- Second of three double gears in a toy robot's gearbox; it slows the drive by 3 and passes it on for another 3.
- Datum: the gear deck's face, on this gear's axis.
- Runs on a 2 mm steel pin that is put in after it, from above.
- The deck's 4.4 mm boss round the pin rises to 2.9 mm.
- Driven by an acetal pinion 12 mm away: 12 teeth, module 0.5, face from 2.0 to 4.3 mm.
- Drives an acetal wheel on that same axis: 30 teeth, module 0.6, face from 4.5 to 7.1 mm.
- The output wheel starts at 7.6 mm, above this gear.
- Carries 0.032 N m with the motor stalled; about 1,150 rpm free.
- Greased once, 40,000 a year.

Both mates are acetal, and acetal wears badly against itself, so this gear is nylon. The 12 mm centres and ratios of 3 fix the teeth: a 36-tooth wheel of module 0.5 and a 10-tooth pinion of module 0.6.

The wheel is 1.5 mm thick and starts at 2.5 mm. That is lower than the deck's boss, so a recess 4.8 mm wide and 0.6 mm deep fits over it with 0.2 mm to spare. The recess also holds the gear in place until its pin arrives.

The pinion ends at 7.4 mm, 0.2 mm under the output wheel. At stall it pushes with 32 / 3 = 10.7 N over a 2.6 mm face, about 20 MPa at the tooth root.

The bore is 2.2 mm on a 2 mm pin, so the gear can shift a little. The wheel's teeth are made long, 1.25 modules of addendum before profile shift, to stay in mesh. A ring-shaped hollow under the wheel takes the gate, so its stub rubs on nothing.

CAD program (build123d, mm):

```python
"""Middle gear. z runs up from the wheel's underside, which is 2.5 mm above the deck's face."""

from functools import cache
from math import acos, cos, pi, radians, sin, tan
from build123d import *

LEAD_IN = 0.3
PRESSURE, BACKLASH, TIP_GAP, ROOT_ROUND = 20, 0.08, 0.25, 0.2
MOTOR_MESH = (0.5, 10, 36, 0.1, 0.9, 1)
FINE_MESH = (0.5, 12, 36, 0.3, 1.05, 1.25)
COARSE_MESH = (0.6, 10, 30, 0.3, 1, 1.05)
MESHES = [MOTOR_MESH, FINE_MESH, COARSE_MESH, COARSE_MESH]
WHEEL_TS, WHEEL_GAP, GEAR_PLAY = (1.5, 1.5, 2.6, 5.6), 0.5, 0.2  # the wheels widen with their torque
WEB_IN, WEB_OUT, WEB_DEPTHS = 4, 6.4, (0.6, 0.6, 1, 3)
LEVELS = [(k + 1) * WHEEL_GAP + sum(WHEEL_TS[:k]) for k in range(4)]  # undersides of the four wheels
PINION_TOPS = [LEVELS[2] - GEAR_PLAY, LEVELS[3] - GEAR_PLAY, LEVELS[3] + WHEEL_TS[3] - GEAR_PLAY]
GEAR_BORE = 2.2
PIN_BOSS = 4.4
NEST_D, NEST_H = PIN_BOSS + 0.4, 0.6
UP = (Align.CENTER, Align.CENTER, Align.MIN)


def polar(r, angle):
    return r * cos(angle), r * sin(angle)


@cache
def gear_outline(module, teeth, shift, addendum, dedendum, turn, rounding):
    """Involute teeth with round roots; one stands on x when turn, in pitches, is 0."""
    pressure, pitch_r = radians(PRESSURE), module * teeth / 2
    base, root, tip = pitch_r * cos(pressure), pitch_r - module * (dedendum - shift), pitch_r + module * (addendum + shift)
    thick = module * (pi / 2 + 2 * shift * tan(pressure)) - BACKLASH / 2
    foot = root + rounding
    start = max(base, foot)

    def half(r):
        roll = acos(min(base / r, 1))
        return thick / 2 / pitch_r + tan(pressure) - pressure - tan(roll) + roll

    with BuildSketch(mode=Mode.PRIVATE) as outline:
        with BuildLine():
            for k in range(teeth):
                at, step = 2 * pi * (k + turn) / teeth, 2 * pi / teeth
                for s in (-1, 1):
                    ThreePointArc(*[polar(r, at + s * half(r)) for r in (start, (start + tip) / 2, tip)])
                    if foot < start:
                        Line(polar(foot, at + s * half(start)), polar(start, at + s * half(start)))
                Line(polar(tip, at - half(tip)), polar(tip, at + half(tip)))
                ThreePointArc(polar(foot, at + half(start)), polar(root, at + step / 2), polar(foot, at + step - half(start)))
        make_face()
    return outline.sketch


def pinion_outline(stage, rounding=ROOT_ROUND):
    module, teeth, _, shift, own, mate = MESHES[stage]
    return gear_outline(module, teeth, shift, own, mate + TIP_GAP, 0.5, rounding)


def wheel(stage):
    module, _, teeth, shift, mate, own = MESHES[stage]
    with BuildPart(mode=Mode.PRIVATE) as disc:
        extrude(gear_outline(module, teeth, -shift, own, mate + TIP_GAP, 0, ROOT_ROUND), amount=WHEEL_TS[stage], dir=(0, 0, 1))
        with BuildSketch(Plane.XZ) as recess:
            with Locations(((WEB_IN + WEB_OUT) / 2, 0)):
                Trapezoid(WEB_OUT - WEB_IN, WEB_DEPTHS[stage], 88, align=(Align.CENTER, Align.MIN))
            fillet(recess.vertices().group_by(Axis.Y)[-1], ROOT_ROUND)
        revolve(axis=Axis.Z, mode=Mode.SUBTRACT)
    return disc.part


def mouth(part, d, x, z):
    """The edge of the bore of that diameter at x on the piece's middle line, at height z."""
    circles = part.edges().filter_by(GeomType.CIRCLE)
    return circles.filter_by(lambda e: abs(2 * e.radius - d) < 0.01 and (e.arc_center - Vector(x, 0, z)).length < 0.01)


stage = 1
nest = NEST_H

with BuildPart() as gear:
    add(wheel(stage))
    extrude(pinion_outline(stage + 1), amount=PINION_TOPS[stage] - LEVELS[stage], dir=(0, 0, 1))
    Hole(GEAR_BORE / 2)
    if nest:
        Cylinder(NEST_D / 2, nest, align=UP, mode=Mode.SUBTRACT)
    chamfer(mouth(gear, GEAR_BORE, 0, nest), LEAD_IN)

result = gear.part
```
